Router cutters with 8 mm shanks are gripped by this part, at least 20 mm deep, in a spindle designed for 13,000 rpm. Measured from the spindle's nose, the spindle has a bore that tapers 1:10 from 11.4 mm diameter to 9.5 mm at 19 mm deep and goes on to 20.5 mm; an M14 x 1 nut pushes on the part with the inner face of a lip, 1.6 mm thick with a 10.2 mm hole, which stands 2.4 mm outside the nose at the start of clamping, and the same lip must pull the part free when the nut is undone. The nut is tightened with 10 N·m, the cutter is pushed sideways with 30 N at 30 mm beyond the nut, fine dust gets in at every bit change, and 50,000 a year are wanted.

A shank held only at one end would tilt under the side force, so the collet must close evenly. It is slit from both ends in turn, four slits from each, 0.6 mm wide and 19.5 mm long in a length of 22.5 mm. The bore then closes along its whole length.

The outside follows the spindle's 1:10 taper, which backs it over 17.5 mm. From the starting position 1.5 mm of travel is left before the taper ends. A shank can go in 25.5 mm, of which 22.5 mm lies in the collet.

At 10 N·m the nut pushes with 10/(0.2 x 0.014) = 3,570 N on a narrow shoulder of about 23 mm², which is 155 MPa. The collet is therefore turned from 42CrMo4, hardened and ground, which also lets it spring open again. Outside the shoulder a 10 mm neck runs in the nut's lip and ends in a 10.8 mm bead. The lip catches this bead and draws the collet out of its taper.

CAD program (FreeCAD, mm):

```python
"""Collet. Slit from both ends in turn, so that it closes along its whole length.
z counts up from the floor under the router: the spindle's nose is at z = 39, and its bore runs up from there."""

import FreeCAD as App
import Part
from FreeCAD import Vector

NOSE_Z = 39
SHANK_D = 8
CONE_D = 11.4
CONE_TAPER = 1 / 10
COLLET_NUT_Z = 35
NUT_LIP_D = 10.2
NUT_LIP_T = 1.6
COLLET_Z, COLLET_TOP, SLIT_W, SLIT_L = 34, 56.5, 0.6, 19.5


def turned(profile):
    points = [Vector(r, 0, z) for r, z in profile]
    face = Part.Face(Part.makePolygon(points + points[:1]))
    return face.revolve(Vector(0, 0, 0), Vector(0, 0, 1), 360)


def cone_r(z):
    return (CONE_D - (z - NOSE_Z) * CONE_TAPER) / 2


def collet_profile(stock=0.0):
    """Bead, the neck that the nut's lip runs in, and cone."""
    neck, head_z = NUT_LIP_D / 2 - 0.1, COLLET_NUT_Z + NUT_LIP_T
    return [(neck, COLLET_Z), (neck + 0.4, COLLET_Z + 0.6), (neck + 0.4, COLLET_NUT_Z - 0.2), (neck, COLLET_NUT_Z - 0.2), (neck, head_z),
            (cone_r(head_z) + stock, head_z), (cone_r(COLLET_TOP) + stock, COLLET_TOP)]


p = turned([(SHANK_D / 2, COLLET_Z), *collet_profile(), (SHANK_D / 2, COLLET_TOP)])
for z, angle in ((COLLET_Z, 0), (COLLET_TOP - SLIT_L, 45)):
    for a in (angle, angle + 90):
        slit = Part.makeBox(2 * CONE_D, SLIT_W, SLIT_L, Vector(-CONE_D, -SLIT_W / 2, z))
        slit.rotate(Vector(0, 0, 0), Vector(0, 0, 1), a)
        p = p.cut(slit)

result = p.removeSplitter()
Part.show(result)
```
